A feed wagon hangs from two trolleys, each free to turn under the rail. This part is the trolley's cross-piece: it joins the two side plates and holds the swivel bush. The wagon's weight loads it with up to 2.8 kN, straight down.

Take the swivel axis as datum.
- Side plates: inner faces 54 to each side, with clearance holes for two M10 bolts 20 mm before and behind the axis, on one level.
- Bush: bronze, 36.08 outside, 25 long, with a 44 mm flange that rests on top. The load comes down through this flange.
- Hanger: its 59 mm collar turns just below.
- Chain: on one trolley, chains run 36 to 49 mm to each side; their lowest point is 16.9 above the M10 bolts' level.
- Chain covers: on that trolley, one before and one behind, with inner faces 31.75 from the axis, each held by two M5 screws 40 apart, on the M10 bolts' level.

Make 400 a year. The air is damp.

I take a solid block, because everything here needs depth: a pressed bush 25 mm long, and threads from four sides. Flat bar of 63.5 × 25.4 mm in S355 has the right section as bought. It is sawn to 108 mm, drilled, tapped and zinc-plated, and only the bush's seat is bored.

As a bar held at its ends, it carries 2,800 × 108 / 4 = 76 N m. Beside the 36 mm bore, 27.5 mm of width remains, with a section modulus of 2,960 mm³, so the weight gives 26 MPa. A cow leaning on the wagon adds bending, which is still to be tested.

The M10 threads are 22 mm deep, at mid-height in the ends. The M5 threads for the covers are 10 mm deep in the long faces, and end short of both the bore and the M10 holes. Both yokes get them, so one part serves either trolley. The top face stays about 4 mm below the chain at its lowest.

CAD program (CadQuery, mm):

```python
"""Yoke."""

import cadquery as cq

PITCH = {3: 0.5, 4: 0.7, 5: 0.8, 6: 1, 8: 1.25, 10: 1.5, 12: 1.75, 16: 2}
CHEEK_X = 54  # inner face of the trolley plates
YOKE = (63.5, 25.4)
YOKE_BOLT_Y = 20
YOKE_THREAD = 22
SWIVEL_SEAT = 36
CHAIN_COVER_SCREW = 20
RIGHT = (1, 0, 0)
BACK = (0, 1, 0)
SIDES = (1, -1)


def at(x, y, z, axis):
    return cq.Plane((x, y, z), BACK if axis[0] else RIGHT, axis).location


def tap_drill(size, length):
    """Diameter and depth to the point of the drill under a blind thread."""
    d = round(size - PITCH[size], 1)
    return d, round(length + 2 * PITCH[size] + 0.3 * d, 1)


def blind_threads(body, places, size, length):
    """Tapped holes against each place's z, with the drill's point below them."""
    d, depth = tap_drill(size, length)
    thread = (
        cq.Workplane("XZ")
        .polyline([(0, 0), (size / 2, 0), (size / 2, -length), (d / 2, -length), (d / 2, 0.3 * d - depth), (0, -depth)])
        .close()
        .revolve(360, (0, 0, 0), (0, 1, 0))
        .val()
    )
    for place in places:
        body = body.cut(cq.Workplane(obj=thread.moved(place)))
    return body


YOKE_THREADS = [at(x * CHEEK_X, y * YOKE_BOLT_Y, YOKE[1] / 2, (x, 0, 0)) for x in SIDES for y in SIDES]
YOKE_SIDE_THREADS = [at(x * CHAIN_COVER_SCREW, y * YOKE[0] / 2, YOKE[1] / 2, (0, y, 0)) for y in SIDES for x in SIDES]


def make_yoke():
    yoke = (
        cq.Workplane("XY")
        .box(2 * CHEEK_X, *YOKE, centered=(True, True, False))
        .faces(">Z")
        .workplane()
        .hole(SWIVEL_SEAT)
    )
    yoke = blind_threads(yoke, YOKE_THREADS, 10, YOKE_THREAD)
    return blind_threads(yoke, YOKE_SIDE_THREADS, 5, 10)


result = make_yoke()
```
